Please design the finger control for a push-and-turn pinion on a protractor. All heights are from the disc's top face, on the pinion's axis, at rest.

A brass bush stands on the disc. Its flange is 7.7 mm across up to height 2.5, and its neck is 4.6 mm across up to 5.5. A return spring, 6 mm outside, stands on the flange and needs 5.3 mm of length at rest. The pinion's shaft ends in a shoulder at height 7.8, with a knurled stub above it, 2.58 mm across and 2.7 mm long.

The control travels down 2.3 mm and must then stop on the bush, not on the disc. Fingers turn it with 0.03 N m, and 0.33 N m if forced. A lock knob 20 mm across stands 19.4 mm away. Hands are oily. One goes on each of 3,000 tools a year.

One turned piece acts as grip, spring cover and stop. I use free-cutting steel 11SMnPb30, which knurls and drills cleanly, and blacken it.

The skirt's bore is 8.1 mm across, 0.2 mm clear of the flange all round, and 5.3 mm deep to house the spring. After 2.3 mm of travel its floor lands on the bush's neck. The skirt's lower edge is then still 0.2 mm above the disc, so the stop is definite. The hub is 10 mm across, which leaves a wall of 0.95 mm.

The head is 14 mm across and 3.5 mm high, with a knurled rim for oily fingers. It stays 2.4 mm clear of the lock knob in plan. A 2.5 mm hole, 3.3 mm deep, grips the knurled stub by 0.08 mm. The spare 0.6 mm of depth lets the shaft's shoulder seat first.

CAD program (CadQuery, mm):

```python
"""Fine knob. z = 0 is the skirt's lower edge, 2.5 mm above the disc's top face at rest."""

import cadquery as cq

EDGE = 0.3    # usual chamfer
STUB_D = 2.5
STUB_HOLE_DEPTH = 3.3
BUSH_NECK_L = 3
FINE_STROKE = 2.3    # at rest the pinion stands 0.3 clear of the gear
SPRING_FITTED = BUSH_NECK_L + FINE_STROKE
FINE_KNOB_D = 14
FINE_HUB_D = 10
FINE_KNOB_H = 9.5
SMALL_HEAD_H = 3.5
SKIRT_BORE, SKIRT_DEPTH = 8.1, SPRING_FITTED


def knob(head_d, head_h, hub_d, height):
    # The head's rim is knurled on the lathe and drawn plain
    head = (
        cq.Workplane("XY", origin=(0, 0, height - head_h))
        .circle(head_d / 2)
        .extrude(head_h)
        .edges("%CIRCLE")
        .chamfer(EDGE)
    )
    hub = (
        cq.Workplane("XY")
        .circle(hub_d / 2)
        .extrude(height - head_h)
        .faces("<Z")
        .edges()
        .chamfer(EDGE)
    )
    return hub.union(head)


result = (
    knob(FINE_KNOB_D, SMALL_HEAD_H, FINE_HUB_D, FINE_KNOB_H)
    .faces("<Z")
    .workplane()
    .hole(SKIRT_BORE, SKIRT_DEPTH)
    .faces("<Z")
    .workplane()
    .hole(STUB_D, SKIRT_DEPTH + STUB_HOLE_DEPTH)
)
```
